We need a window in the belly of a small survey drone, for a downward-looking sensor. Take the fuselage axis and the lens axis as datums.

- The hull is a tube of 60 mm outer radius with a 1.5 mm wall. Its opening is centred under the lens: 34 mm along the tube, 32° round it, corners of 8 mm radius.
- A wear strip covers the belly outside the hull, from radius 60.1 to 61.1 mm. Its own opening is 4 mm smaller on every side, which leaves a lip for the window to sit on from inside.
- The lens is up to 22 mm across and looks straight down.

The drone lands on grass on its belly and stands in the sun. The window must keep dirt out and must not be the part that scrapes. 200 a year.

The lens needs a clear, curved pane that survives grass and grit. I use 1 mm polycarbonate, which takes knocks that would crack acrylic. It is routed flat, as a laser browns and chars the edge of polycarbonate, and then rolled hot to the hull's curve.

The outer face has the hull's 60 mm radius, so it lies flat against the strip's lip. That also sets it 1.1 mm behind the strip's outer face, and the strip does the scraping.

The pane is 33 mm long and 31° wide, 0.5 mm smaller than the hull's opening on every side, with 7.5 mm corners to keep that gap even. It drops in without forcing and overlaps the lip by 3.5 mm all round, which is the bond. The view left inside the lip is a little over 25 mm, enough for the 22 mm lens. At 1 mm it stays within the thickness of the hull's wall.

The part in build123d (millimetres):

```python
"""Sensor window.

X runs forward along the fuselage axis, and the lens axis crosses it at x = 611.
The pane is built on top (+Z); half a turn about X brings it to its place in the belly.
"""

import math
from build123d import *

BODY_R = 60
HATCH_GAP = 0.5
SENSOR_X = 611
WINDOW = 34
WINDOW_ANGLE = 16
WINDOW_CORNER = 8
WINDOW_THICK = 1
WINDOW_ENDS = (SENSOR_X - WINDOW / 2, SENSOR_X + WINDOW / 2)


def shell_sector(x0, x1, r0, r1, half_angle, corners=()):
    """A piece of a tube about X, centred on the top; corners: their radii aft and forward."""
    with BuildPart() as sector:
        with BuildSketch(Plane.XZ.rotated((-half_angle, 0, 0))):
            Polygon((x0, r0), (x1, r0), (x1, r1), (x0, r1), align=None)
        revolve(axis=Axis.X, revolution_arc=2 * half_angle)
        for end, radius in zip((0, -1), corners):
            fillet(sector.edges().filter_by(GeomType.LINE).group_by(Axis.X)[end], radius)
    return sector.part


inset = HATCH_GAP
r0 = BODY_R - WINDOW_THICK
r1 = BODY_R

half_angle = WINDOW_ANGLE - math.degrees(inset / BODY_R)

result = shell_sector(WINDOW_ENDS[0] + inset, WINDOW_ENDS[1] - inset, r0, r1, half_angle, [WINDOW_CORNER - inset] * 2)
```
